- Holds the shaft, bearings and seals of a submerged slurry pump. One per machine, 60 a year.
- Datum: its foot face on the pump casing, up positive.
- Casing: 90 mm bore through an 18 mm roof, four M8 threads on a 134 mm circle, O-ring in the casing.
- Seals on a 28 mm shaft: a 42 mm rotating head below a fixed seat, 43 × 8 mm, from 26.5 to 34.5; a 62 × 7 mm lip seal from 62. Barrier oil fills the space between, and must be refillable from the side.
- Bearings: 72 mm outside, from 70 to 155, outer rings sliding in.
- Motor bell on top at 164: 72 mm spigot with a 72 × 3 O-ring, four M8 screws on a 104 mm circle.
- Loads: 57 N·m, 1.5 kN of thrust, 3.1 kN across the lower bearing.

Seals and bearings must share one axis, so all bores are turned in one piece. At 60 a year a casting pattern gains little; I turn it from S355 round bar and accept the chips.

A spigot 16 mm long centres it in the casing. Inside, a 62 mm pocket gives the rotating seal head room, then come the 43 mm seat, a 56 mm oil room and the lip seal's bore. The bearing bore is 72.02 mm, so the rings slide, with 8 mm of wall round it.

The oil filler is an M14 × 1.5 thread at 49, with a 22 mm spot face so that its plug seals on a flat.

The foot is 148 mm across and 10 thick. The upper flange is 14 thick for its through threads and only 120 across, so a key passes it to reach the foot screws at 67 mm radius. Its 80 mm recess, 2.4 deep, squeezes the O-ring by a fifth.

CAD program (CadQuery, mm):

```python
"""Bearing housing."""

import math
import cadquery as cq

LEAD_IN = 0.5
FINE = 1.5


def polar(r, angle, x=0, y=0):
    return x + r * math.cos(math.radians(angle)), y + r * math.sin(math.radians(angle))


def bolt_circle(d, count, start=45):
    return [polar(d / 2, start + 360 * k / count) for k in range(count)]


PORT_THREAD, PORT_STUD = 14, 10
FREE_PASSAGE = 48
VOLUTE_H = 108
VOLUTE_ROOM = 90
HOUSING_H = 164
HOUSING_D = 88
FOOT_D = 148
FOOT_T = 10
FOOT_SPIGOT = 90
HEAD_T = 14
FOOT_BOLTS, BELL_SCREWS = bolt_circle(134, 4), bolt_circle(104, 4)
IMPELLER_HUB = (12, 52)
IMPELLER_Z = FREE_PASSAGE - VOLUTE_H
SEAL_SHAFT_D = 28
SEAL_L = 42.5
SEAL_SEAT = (43, 8)
SEAL_POCKET = 62
SEAL_S = IMPELLER_Z + IMPELLER_HUB[1] + SEAL_L - SEAL_SEAT[1]
OIL_ROOM_D, OIL_PLUG_Z, OIL_PLUG_FACE, LIP_SEAL = 56, 49, (22, 1.5), (SEAL_SHAFT_D, 62, 7)  # barrier oil between the face seal and the lip seal
BEARING_3306 = (30, 72, 30.2)
BEARING_6306 = (30, 72, 19)
LOWER_BEARING = 70
RING_SLIDE = 0.02
BELL_RING = (BEARING_6306[1], 3)
RING_RECESS = (8, 2.4)
BELL_D = 120


def stepped(start, outside, inside, lead=LEAD_IN):
    """The half section of a turned piece on Z: steps (diameter, end) from start, every outer corner chamfered."""
    def run(steps):
        ends = [start] + [z for _, z in steps]
        return [(d / 2, z) for (d, _), pair in zip(steps, zip(ends, ends[1:])) for z in pair]
    ring, points = run(outside) + run(inside)[::-1], []
    for a, b, c in zip(ring[-1:] + ring, ring, ring[1:] + ring[:1]):
        corner = cq.Vector(*b)
        u, v = cq.Vector(*a) - corner, cq.Vector(*c) - corner
        if v.cross(u).z < 0:
            points.append(b)
        else:
            points += [(corner + w.normalized() * lead).toTuple()[:2] for w in (u, v)]
    return cq.Workplane("XZ").polyline(points).close()


LIP_SEAL_Z = LOWER_BEARING - LIP_SEAL[2] - 1

seat_top = SEAL_S + SEAL_SEAT[1]
part = stepped(
    VOLUTE_ROOM - VOLUTE_H + 2,
    [(FOOT_SPIGOT - 0.1, 0), (FOOT_D, FOOT_T), (HOUSING_D, HOUSING_H - HEAD_T), (BELL_D, HOUSING_H)],
    [(SEAL_POCKET, SEAL_S), (SEAL_SEAT[0], seat_top), (SEAL_SHAFT_D + 8, seat_top + 3), (OIL_ROOM_D, LIP_SEAL_Z), (LIP_SEAL[1], LOWER_BEARING),
     (BEARING_3306[1] + RING_SLIDE, HOUSING_H - RING_RECESS[1]), (BELL_RING[0] + RING_RECESS[0], HOUSING_H)],
).revolve(360, (0, 0), (0, 1))

# foot bolts and M8 bell screws
part = part.cut(cq.Workplane("XY").pushPoints(FOOT_BOLTS).circle(9 / 2).extrude(FOOT_T))
part = part.cut(cq.Workplane("XY", origin=(0, 0, HOUSING_H - HEAD_T)).pushPoints(BELL_SCREWS).circle(8 / 2).extrude(HEAD_T))

# oil port: plug face, thread, and tap drill into the oil room
oil_port = cq.Plane.named("YZ", origin=(HOUSING_D / 2 - OIL_PLUG_FACE[1], 0, OIL_PLUG_Z))
tap_depth = PORT_STUD + 3
part = part.cut(cq.Workplane(oil_port).circle(OIL_PLUG_FACE[0] / 2).extrude(2 * OIL_PLUG_FACE[1]))
part = part.cut(cq.Workplane(oil_port).circle(PORT_THREAD / 2).extrude(-tap_depth))
part = part.cut(cq.Workplane(oil_port).circle((PORT_THREAD - FINE) / 2).extrude(-(tap_depth + 2 * FINE)))

result = part
```
